A turbomolecular pump's base stands on the housing of its 36,000 rpm motor. Sizes are in mm, heights from the housing's underside, angles from the pump's outlet (x axis).

- Base: joint at 56, with an 86 centring bore free up to 77; five M6 screws on 212 at 14, 72, 144, 216, 288°.
- Motor stator: steel, 70 x 25, between 39 and 64, gripped without screws up to 80 °C. Its end turns, 64 across, reach 10 further at each end.
- Below: cover with 3 mm O-ring, 130 bore, six M4 on 149; bracket on four M8, 90 x 168.
- Sealed socket at -93°, 28 high, four M3, 29.4 square; G1/4 purge valve at -130°, 14 high; M3 lead clip at (46, 0).
- Water takes up to 600 W at 6 bar. It enters by G3/8 at (84, 56, 14) and leaves into a block on (84, -56, 14), which has a 15 x 3 O-ring and two M4 screws, at (73, -56, 5.5) and (95, -56, 22.5). No water joint may face vacuum.
- At most 11 kg; 400 a year; no patterns.

The housing is turned from 6061-T6 bar, then milled and drilled, so it needs no pattern. It has 1.7 l of metal; in stainless that is 1.7 x 7.9 = 13.4 kg, over the limit.

The stator's bore is 0.09 mm under 70 mm. At 80 °C the aluminium has outgrown the steel by 70 x 11e-6 x 60 = 0.046 mm, so about half the grip is left. For fitting, the housing is heated to 120 °C and opens by 70 x 23e-6 x 100 = 0.16 mm. A shoulder stops the stator at 64 mm.

Water runs through one straight line of drilled bores beside the motor room, behind 11 mm of solid metal. Its only joints, the G3/8 port and the block's seal, are outside. The bores still need hard-anodising against corrosion.

The M6 heads are sunk 26 mm. That leaves 30 mm under them, so 40 mm screws reach 10 mm into the base. A rebate 2.3 mm deep at the room's mouth squeezes the cover's 3 mm O-ring by 23 %.

CAD program (FreeCAD, mm):

```python
"""Motor housing. Its underside is at z = 35. On faces that look down, y is reversed."""

import FreeCAD as App
import Part
from FreeCAD import Vector
from math import cos, radians, sin

PITCH = {3: 0.5, 4: 0.7, 5: 0.8, 6: 1, 8: 1.25}
CLEAR = {3: 3.4, 4: 4.5, 5: 5.5, 6: 6.6, 8: 9}
G14, G38, PIPE_PITCH = 13.16, 16.66, 1.337  # G1/4 and G3/8, ISO 228
CORE = {3: 2.5, 4: 3.3, 5: 4.2, 6: 5, 8: 6.8, G14: 11.8, G38: 15.081}
SLIP = 0.05
BREAK = 0.3
GLAND_W = 4
GLAND_H = 2.3
MOTOR_Z, MOTOR_R, BASE_Z = 35, 116, 91
PILOT_R = 43
CHAMBER_R = 65
CHAMBER_TOP = 73
BOSS_TOP = 111
IRON_Z = 74
IRON_H = 25
IRON_R = 35
IRON_FIT = 0.045  # shrink fit on the radius; half of it is left at 80 C
WATER_AT = (84, 56)
WATER_Z = 49


def plane(origin, x_dir, z_dir):
    return App.Placement(origin, App.Rotation(x_dir, z_dir.cross(x_dir), z_dir, "ZXY"))


def radial(angle, r, z):
    """A face on the pump's side, looking outward, with its y upward."""
    out = Vector(cos(radians(angle)), sin(radians(angle)), 0)
    return plane(out * r + Vector(0, 0, z), Vector(-out.y, out.x, 0), out)


def below(z):
    return plane(Vector(0, 0, z), Vector(1, 0, 0), Vector(0, 0, -1))


def circle_of(r, n, start=0):
    return [(r * cos(radians(start + 360 * k / n)), r * sin(radians(start + 360 * k / n))) for k in range(n)]


def corners_of(pitch, at=(0, 0)):
    return [(at[0] + i * pitch[0] / 2, at[1] + j * pitch[1] / 2) for j in (1, -1) for i in (-1, 1)]


SOCKET_FACE = radial(-93, MOTOR_R - 3.5, 63)
PURGE_FACE = radial(-130, MOTOR_R - 2, 49)
BLOCK_FACE = plane(Vector(WATER_AT[0], -WATER_AT[1], WATER_Z), Vector(1, 0, 0), Vector(0, -1, 0))
WATER_IN = plane(Vector(*WATER_AT, WATER_Z), Vector(-1, 0, 0), Vector(0, 1, 0))

# Holes: face, points, d, depth, kind
CENTRE = [(0, 0)]
MOTOR_POINTS = circle_of(106, 1, -14) + circle_of(106, 5)[1:]  # the first stands clear of the outlet
SINK_DEPTH = 26
MOTOR_SINKS = (below(MOTOR_Z), MOTOR_POINTS, 11, SINK_DEPTH, "flat")
MOTOR_HOLES = (below(MOTOR_Z + SINK_DEPTH), MOTOR_POINTS, CLEAR[6], BASE_Z - MOTOR_Z - SINK_DEPTH)
CLIP_TAP = (below(CHAMBER_TOP), [(46, 0)], 3, 6, "tapped")
COVER_TAPS = (below(MOTOR_Z), circle_of(74.5, 6, 30), 4, 8, "tapped")
FOOT_TAPS = (below(MOTOR_Z), corners_of((90, 168)), 8, 17, "tapped")
SOCKET_TAPS = (SOCKET_FACE, corners_of((29.4, 29.4)), 3, 8, "tapped")
BLOCK_TAPS = (BLOCK_FACE, [(-11, -8.5), (11, 8.5)], 4, 11, "tapped")


def port(face, d, rise, *bores):
    """A spot face of diameter d, cut down by rise, and the bores (d, depth, kind) in its middle."""
    raised = face * App.Placement(Vector(0, 0, rise), App.Rotation())
    return [(raised, CENTRE, d, rise, "milled")] + [(face, CENTRE, *bore) for bore in bores]


SOCKET_PORT = port(SOCKET_FACE, 52, 4, (28, GLAND_H, "milled"), (20, 52)) + [SOCKET_TAPS]
BLOCK_PORT = port(BLOCK_FACE, 46, 43, (21, GLAND_H, "milled"), (10, 22, "pointed"))
PURGE_PORT = port(PURGE_FACE, 30, 3, (G14, 11, "tapped"), (8, 50))
WATER_IN_PORT = port(WATER_IN, 40, 42, (G38, 11, "tapped"), (CORE[G38], 98, "pointed"))
MOTOR_PROFILE = [
    # outside, upward
    (MOTOR_R - 1, MOTOR_Z), (MOTOR_R, MOTOR_Z + 1), (MOTOR_R, BASE_Z), (PILOT_R - SLIP, BASE_Z),
    (PILOT_R - SLIP, BOSS_TOP - 2), (PILOT_R - 1, BOSS_TOP),
    # inside, downward
    (IRON_R - 2, BOSS_TOP), (IRON_R - 2, IRON_Z + IRON_H), (IRON_R - IRON_FIT, IRON_Z + IRON_H),
    (IRON_R - IRON_FIT, CHAMBER_TOP), (CHAMBER_R, CHAMBER_TOP), (CHAMBER_R, MOTOR_Z + GLAND_H),
    (CHAMBER_R + GLAND_W, MOTOR_Z + GLAND_H), (CHAMBER_R + GLAND_W, MOTOR_Z)]


def drill(body, face, points, d, depth, kind="plain"):
    for x, y in points:
        tools = [Part.makeCylinder(d / 2, depth, Vector(x, y, -depth))]
        if kind == "pointed":
            tools.append(Part.makeCone(0, d / 2, 0.3 * d, Vector(x, y, -depth - 0.3 * d)))
        if kind == "tapped":
            core = depth + 3 * PITCH.get(d, PIPE_PITCH)
            tools.append(Part.makeCylinder(CORE[d] / 2, core, Vector(x, y, -core)))
        for tool in tools:
            body = body.cut(tool.transformed(face.toMatrix()))
    return body


def eased(profile):
    """The profile with its square outside corners broken."""
    loop, corners = [Vector(r, 0, z) for r, z in profile], []
    for before, here, after in zip(loop[-1:] + loop[:-1], loop, loop[1:] + loop[:1]):
        a, b = here - before, after - here
        long_enough = min(a.Length, b.Length) > 3 * BREAK
        a.normalize()
        b.normalize()
        if long_enough and a.cross(b).y < -0.99:
            corners += [here - a * BREAK, here + b * BREAK]
        else:
            corners.append(here)
    return corners


def turned(profile, *holes):
    corners = eased(profile)
    section = Part.Face(Part.makePolygon(corners + corners[:1]))
    piece = section.revolve(Vector(0, 0, 0), Vector(0, 0, 1), 360)
    for pattern in holes:
        piece = drill(piece, *pattern)
    return piece.removeSplitter()


result = turned(MOTOR_PROFILE, MOTOR_SINKS, MOTOR_HOLES, COVER_TAPS, CLIP_TAP, FOOT_TAPS, *SOCKET_PORT, *PURGE_PORT, *BLOCK_PORT, BLOCK_TAPS, *WATER_IN_PORT)
Part.show(result)
```
